Behind each roller-and-wedge drive of a shaft clamp sits a screwed plug. It takes the reaction and sets the jaw's gap, in steps of about 0.02 mm, by hand from outside.

Depths are from the housing's side face. The steel housing has an M14 x 0.5 thread, full for 3.75 mm, and a 13.5 mm bore below it. A hardened 4 x 8 mm roller bears on the plug at 4.4 mm depth with up to 2,500 N. Its line of contact moves from 0.5 mm on one side of the plug's axis to 2 mm on the other, 4 million times.

The plug must not stand out of the side face, and must keep its setting under vibration with no lock nut. The air is damp, 0 to 60 °C. Grease covers the roller and its track for life. Plan for 2,000 a year.

One face needs to be very hard and the thread needs to stay tough, which points to case hardening. I turn the plug from 16MnCr5, harden and grind only the roller's track, and nickel plate the rest against damp. The track stands 0.8 mm proud of the thread, so it can be hardened and ground by itself. At 13.3 mm across, it carries the whole roller at both ends of its path.

The plug is 4.25 mm long and lies about 0.1 mm below the side face. About 2.75 mm of full thread carries 2,500 N at roughly 2,500 / (π x 13.5 x 2.75) = 21 MPa in shear. With the 0.5 mm pitch, 15 degrees of turn gives 0.02 mm.

Two 2 mm holes, 8 mm apart, take a pin wrench. A 1.9 mm hole in the thread's flank holds a 2 mm nylon pellet, which the housing's thread squeezes to keep the setting.

CAD program (CadQuery, mm):

```python
"""Adjusting plug. z = 0 is its outer face, 0.125 mm below the housing's side face; z points into the housing."""

from math import radians, tan
import cadquery as cq

WRENCH_EDGE = 0.1
PLUG_THREAD = (14, 0.5)
PLUG_L = 4.25
PLUG_EDGE = 0.35
PAD_D, PAD_L, PLUG_WRENCH = PLUG_THREAD[0] - 2 * PLUG_EDGE, 0.8, (2, 1.4, 8)
PELLET_L = 2
PELLET_HOLE = 1.9
PELLET_Z = 1.8


def point(d, angle=140):
    """Length of a drill's point."""
    return d / 2 / tan(radians(angle / 2))


def hole(d, depth, sink=0, angle=118):
    """A blind hole down from the origin, with its countersink and the drill's point, as a solid to cut."""
    if sink:
        mouth = [(0, 0), (sink / 2, 0), (d / 2, -(sink - d) / 2)]
    else:
        mouth = [(0, d), (d / 2, d)]  # runs out above the surface
    profile = mouth + [(d / 2, -depth), (0, -depth - point(d, angle))]
    return cq.Workplane("XZ").polyline(profile).close().revolve(360, (0, 0), (0, 1))


def wrench_holes(d, depth, distance):
    """Two pin holes in the face at z = 0."""
    pin = hole(d, depth, d + 2 * WRENCH_EDGE).rotate((0, 0, 0), (1, 0, 0), 180)
    return pin.translate((-distance / 2, 0, 0)).add(pin.translate((distance / 2, 0, 0))).combine()


pellet_hole = (
    hole(PELLET_HOLE, PELLET_L)
    .rotate((0, 0, 0), (1, 0, 0), -90)
    .translate((0, PLUG_THREAD[0] / 2, PELLET_Z))
)

plug = (
    cq.Workplane("XY")
    .circle(PLUG_THREAD[0] / 2)
    .extrude(PLUG_L - PAD_L)
    .edges("%CIRCLE")
    .chamfer(PLUG_EDGE)
    .union(cq.Workplane("XY").circle(PAD_D / 2).extrude(PLUG_L))  # hardened roller track
    .cut(wrench_holes(*PLUG_WRENCH))
    .cut(pellet_hole)
)

result = plug
```
